- Job: carry the tail of a cutting carriage along a steel rail and keep it from drifting sideways.
- Rail: flat top with a V-shaped groove along its middle, 2 mm deep and 4 mm wide at the surface. Large holes begin 11 mm either side of the groove's centre.
- Pin: 4.96 mm, fixed, 11 mm above the rail's top.
- Fork: slot 10 mm wide, closed 14.5 mm from the pin's axis.
- Load: 17 N running, 100 N when leaned on. Speed up to 1,000 mm/min.
- The carriage is sometimes run on bare plate, off the rail.
- Conditions: spatter, scale and dust, with no regular oiling.
- Need: 1,500 a year, one to a carriage.

The pin's height fixes the running diameter at 22 mm. I turn the roller from stainless 303, so there is no plating to wear off its tread.

A central rib stands 1.5 mm high with 45 degree flanks to match the groove. Its tip stays 0.5 mm off the bottom and each flank has about 0.15 mm of side play. The flat lands therefore carry the load and the rib only steers. Off the rail, the roller runs on the rib.

It is 9.6 mm wide, which leaves 0.2 mm each side in the fork and keeps it well inside the rows of holes. At 1,000 mm/min it turns under 15 times a minute, and 100 N on a 5 x 9.6 mm bore is about 2 MPa. A plain reamed bore will do without a bearing.

The model, in build123d:

```python
"""Castor roller."""

import math
from build123d import *

def sin(angle):
    return math.sin(math.radians(angle))


def tan(angle):
    return math.tan(math.radians(angle))


def anticlockwise(corners):
    area = sum(a[0] * b[1] - a[1] * b[0] for a, b in zip(corners, corners[1:] + corners[:1]))
    return corners if area > 0 else corners[::-1]


def outline(corners):
    """A face inside corners (x, y), or (x, y, radius) where they are rounded."""
    corners = anticlockwise(corners)
    points, spans = [Vector(c[0], c[1]) for c in corners], []
    for k, (p, c) in enumerate(zip(points, corners)):
        if len(c) < 3 or not c[2]:
            spans.append((p, None, p))
            continue
        a, b = (points[k - 1] - p).normalized(), (points[(k + 1) % len(points)] - p).normalized()
        half = a.get_angle(b) / 2
        spans.append((p + a * c[2] / tan(half), p + (a + b).normalized() * c[2] * (1 / sin(half) - 1), p + b * c[2] / tan(half)))
    edges = []
    for (start, middle, end), (following, _, _) in zip(spans, spans[1:] + spans[:1]):
        if middle is not None:
            edges.append(Edge.make_three_point_arc(start, middle, end))
        if (following - end).length > 1e-6:
            edges.append(Edge.make_line(end, following))
    return Face(Wire(edges))


def steps(z, *lands):
    """The wall of a turned piece or of its bore from z upward, as (radius, z). A land is (diameter, its upper end), then the chamfers at its lower and upper end; negative ones open a bore."""
    points = []
    for d, end, low, high in ((*land, 0, 0)[:4] for land in lands):
        points += [(d / 2 - low, z), (d / 2, z + abs(low))] if low else [(d / 2, z)]
        points += [(d / 2, end - abs(high)), (d / 2 - high, end)] if high else [(d / 2, end)]
        z = end
    return [p for p, q in zip(points, [None] + points) if p != q]


def turn(wall, bore=None, mode=Mode.ADD):
    """Revolves the section between a wall and a bore, which runs along the axis where it is closed."""
    inner = bore or [(0, wall[0][1]), (0, wall[-1][1])]
    revolve(Plane.XZ * outline([*wall, *inner[::-1]]), Axis.Z, mode=mode)


ROLLER_D = 22
ROLLER_HALF = 4.8
RIB_H = 1.5
ROLLER = [*steps(-ROLLER_HALF, (ROLLER_D, -RIB_H - 0.35, 0.5)), (ROLLER_D / 2 + RIB_H, -0.35), (ROLLER_D / 2 + RIB_H, 0.35), *steps(RIB_H + 0.35, (ROLLER_D, ROLLER_HALF, 0, 0.5))]
ROLLER_BORE = steps(-ROLLER_HALF, (5, ROLLER_HALF, -0.3, -0.3))

with BuildPart() as roller:
    turn(ROLLER, ROLLER_BORE)

result = roller.part
```
